Design the moving block of a small 3:1 tackle that bends a prosthetic wrist. It hangs between a tendon above and a force line below, and travels about 10 mm each way.

Datum: the centre of its sheave's pin; z along the pull, upward.
- Sheave: 6.4 mm rim, 5 mm root, 1.8 mm thick, on a 2 × 5 mm pin, which is glued in the block. The 0.5 mm line runs down from both sides of it and must not slip in beside it.
- The line's end is tied to the block below the sheave, on the centre line.
- The tendon, 0.8 mm, leaves upward on the centre line. Its knot needs a 2.6 mm space.
- Pull: 58 N in the line, 153 N in the tendon.
- The block runs in a way 7.2 mm wide and 5.6 mm deep along the pin, which it enters from below. Room in z: −6.9 to 9.2 mm.

Dry air up to 55 °C. Two a hand make 40 a year.

Everything pulls on one centre line, so the block hangs straight: line eye at the bottom, sheave in the middle, knot at the top.

It is 5 mm thick, as long as the pin. A 2 mm slot leaves 0.1 mm on each side of the sheave, and its pocket 0.15 mm above and below, both less than the 0.5 mm line. The 1.5 mm cheeks are round where they cover the sheave and 4.8 mm wide elsewhere.

The tendon comes in through a 1 mm hole, and its knot lies in a cross hole of 2.6 mm. That is the weakest section: 153 / ((4.8 − 2.6) × 5) = 14 MPa. Sintered PA12 bears it, and is tough where knot and line bite.

Both ends have 1 mm bevels; the upper one leads the block into its way. From −6.2 to 8.6 mm it stays within the room. It is sintered on its side, and the 2.05 mm pin bore is drilled through both cheeks at once, so they line up. The 0.8 mm line eye and the 1 mm tendon hole sinter narrow or shut, and are drilled out too.

CAD program (CadQuery, mm):

```python
"""Wrist block."""

import cadquery as cq

DUCT = 1.0
SHEAVE_KEEPER = 0.15
WRIST_SHEAVE = (6.4, 5, 1.8, 1)
WRIST_SHEAVE_BORE = 2.05
WRIST_KNOT = 2.6
WRIST_POCKET, WRIST_GAP = WRIST_SHEAVE[0] + 2 * SHEAVE_KEEPER, WRIST_SHEAVE[2] + 0.2
WRIST_BLOCK = (5, -6.2, 8.6)
BECKET, WRIST_KNOT_Z, BLOCK_HEAD, BLOCK_BEVEL = (-4.6, 0.8), 5.5, 4.8, 1  # z and diameter of its lower eye; z of the tendon's knot, and the width there

FRONT = "XZ"  # x, z; extruded along -y


def make_wrist_block():
    """The tendon is knotted in its head, and the force wire tied to its lower eye; bevels lead it into its way."""
    thick, low, high = WRIST_BLOCK
    cheek = cq.Workplane(FRONT).circle(WRIST_SHEAVE[0] / 2).extrude(thick / 2, both=True)
    part = (
        cq.Workplane(FRONT)
        .center(0, (low + high) / 2)
        .rect(BLOCK_HEAD, high - low)
        .extrude(thick / 2, both=True)
        .union(cheek)
        .faces("<Z or >Z")
        .edges()
        .chamfer(BLOCK_BEVEL)
    )
    for z, d in ((0, WRIST_SHEAVE_BORE), BECKET, (WRIST_KNOT_Z, WRIST_KNOT)):
        part = part.cut(cq.Workplane(FRONT).center(0, z).circle(d / 2).extrude(thick, both=True))
    duct = cq.Workplane("XY", origin=(0, 0, WRIST_KNOT_Z)).circle(DUCT / 2).extrude(high - WRIST_KNOT_Z)
    pocket = cq.Workplane("XY").box(WRIST_POCKET, WRIST_GAP, WRIST_POCKET)
    return part.cut(duct).cut(pocket)


result = make_wrist_block()
```
